A welding gun's screw drive swings between two side plates on a pair of these pins, one from each side. Measured from the gun's middle plane, each side plate lies from 58 to 70 mm and has a 25 mm bore with three M5 threads round it on a 39 mm circle; the drive's case ends at 50 mm and holds a dry PTFE-lined bush, 20 mm in bore and 20 mm long, from 30 to 50 mm. The drive pulls with 11.6 kN at each weld, shared by the two pins, and swings by about 5°. The pin must come out sideways with the gun assembled, in a place full of spatter and water, and 1600 are needed a year.

Each pin carries 5.8 kN. Over the bush that is 5800 / (20 × 19.5) = 15 MPa, light for a PTFE-lined bush that swings slowly.

The pin steps up outward, so it slides in from the side: a 19.96 mm journal, a 24.97 mm shoulder in the plate's bore, and a 54 mm flange, 7 mm thick, that three M5 screws hold. The bore takes the pull; the flange and its screws help it against the tilt, 5.8 kN at 24 mm from the plate's middle, or about 140 N·m. The screw heads are sunk flush, so nothing catches a hose.

With a plain flange the pin would go in easily but give no hold to draw it out: the flange lies flat on the plate, and water and grit can seize the shoulder, which has only 0.03 mm of play in its bore. So the flange has three M6 threads right through it, midway between the screws on the same 39 mm circle, where jack screws can push against the plate and lift the pin out. Fully threaded M6 × 30 screws pass the 7 mm flange and still lift the shoulder by its whole 19.8 mm. In service the threads are packed with grease, to keep spatter out.

The shoulder begins at 50.2 mm and leaves the case 0.2 mm of side play. Where the journal meets it, 5.8 kN at 10 mm gives 58 N·m, or 74 MPa.

Wear counts more than strength, because the bush runs dry and grit gets in. I turn the pin from 42CrMo4, then induction harden and grind the journal. The flange stays tough and drillable.

The part in CadQuery (millimetres):

```python
"""Trunnion."""

import cadquery as cq

FRAME_IN, FRAME_T = 58, 12
JOURNAL = 19.96
CASE_HALF = 50  # of the screw unit

END = CASE_HALF - 19.5
SHOULDER = CASE_HALF + 0.2
SEAT = FRAME_IN + FRAME_T
TOP = SEAT + 7

TRUNNION_SECTION = [
    (0, END),
    (JOURNAL / 2 - 1, END),
    (JOURNAL / 2, END + 1),
    (JOURNAL / 2, SHOULDER),
    (24.97 / 2 - 0.5, SHOULDER),
    (24.97 / 2, SHOULDER + 0.5),
    (24.97 / 2, SEAT),
    (54 / 2 - 0.5, SEAT),
    (54 / 2, SEAT + 0.5),
    (54 / 2, TOP - 1),
    (54 / 2 - 1, TOP),
    (0, TOP),
]

result = (
    cq.Workplane("XZ")
    .polyline(TRUNNION_SECTION)
    .close()
    .revolve(360, (0, 0), (0, 1))
    .faces(">Z")
    .workplane(origin=(0, 0, TOP))
    .polarArray(39 / 2, 0, 360, 3)
    .cboreHole(5.5, 8.5 + 2, 5)
    .faces(">Z")
    .workplane(origin=(0, 0, TOP))
    .polarArray(39 / 2, 60, 360, 3)
    .hole(6)  # for screws that push against the side plate and draw the pin
)
```
